When the key is out of a car door lock, a small flap has to close the keyhole from inside against dust and splashes. It swings on a 1 mm pin, the datum here. The cover's inner face lies 1.75 mm in front of the pin's axis; its slot is 10 mm long and runs from 1.5 to 4.6 mm to one side of the pin. The room behind is 12.2 mm wide and 5.05 mm deep from the pin. With the key in, the key's face is 1.8 mm from the pin's axis, and the flap must lie beside it. A light torsion spring on the pin closes it. Wet, salty air; 20,000 openings; 100,000 flaps a year.

A flap this small is quickest as a folded strip: stainless 304, 0.3 mm thick, from a progressive die. Two ears are bent at an inner radius of one thickness and pierced 1.1 mm for the pin.

The flat part is 10.8 mm wide, so it laps the slot by 0.4 mm at each end. It is 4.9 mm long from the pin and, when shut, ends 0.25 mm past the slot's far edge.

Its outer face stands 1.6 mm from the pin's axis, not 1.75. The 0.15 mm gap at the heel means that the flap closes on its free edge; a heel that touched first would hold it ajar. The price is a narrow slit on the hinge side.

Open, the face beside the pin is still 0.2 mm short of the key, so only the free edge rubs on the blade and the key keeps a lever on the flap.

The model, in OpenSCAD:

```openscad
// Shutter. Drawn shut, about its hinge, which lies along x.

$fn = 96;

FLAP_T = 0.3;
FLAP_W = 12;
FLAP_L = 4.9;
FLAP_OFFSET = 1.6;
EAR_R = 1.1;
EAR_ROOT = 2;
EAR_HOLE = 1.1;

t = FLAP_T;
edge = FLAP_W / 2 - 2 * FLAP_T;
eps = 0.01;

function arc(r, from, to, centre = [0, 0], steps = 24) =
    [for (i = [0 : steps]) let (a = from + (to - from) * i / steps) centre + r * [cos(a), sin(a)]];

// The shutter's ear below its bend, about the hinge.
module ear() {
    root = FLAP_OFFSET - 2 * FLAP_T;
    shoulder = root - FLAP_T / 2;
    slope = atan(FLAP_T / 2 / EAR_R);  // the shoulder falls away from the root
    low_r = EAR_R - 0.1;
    top_r = 2 * FLAP_T;
    top_y = EAR_R - top_r;
    top_z = shoulder - top_y * tan(slope) - top_r / cos(slope);

    translate([FLAP_W / 2 - FLAP_T, 0, 0])
        rotate([90, 0, 90])
            linear_extrude(FLAP_T)
                difference() {
                    polygon(concat(
                        arc(low_r, 180, 270, [-EAR_ROOT + low_r, -EAR_R + low_r]),
                        arc(low_r, 270, 360, [EAR_R - low_r, -EAR_R + low_r]),
                        arc(top_r, 0, 90 - slope, [top_y, top_z]),
                        [[0, shoulder], [0, root], [-EAR_ROOT, root]]
                    ));
                    circle(d = EAR_HOLE);
                }
}

// Its ends run on by eps into the ear and the flap.
module bend() {
    translate([edge, 0, FLAP_OFFSET - 2 * t])
        rotate([90, 0, 0])
            linear_extrude(EAR_ROOT)
                polygon(concat(
                    [[t, -eps], [2 * t, -eps]],
                    arc(2 * t, 0, 90),
                    [[-eps, 2 * t], [-eps, t]],
                    arc(t, 90, 0)
                ));
}

module flap() {
    translate([0, 0, FLAP_OFFSET - t])
        linear_extrude(t)
            hull() {
                for (x = [-edge + t, edge - t])
                    translate([x, -FLAP_L + t]) circle(t);
                translate([-edge, -t]) square([2 * edge, t]);
            }
}

module side() {
    ear();
    bend();
}

union() {
    flap();
    side();
    mirror([1, 0, 0]) side();
}
```
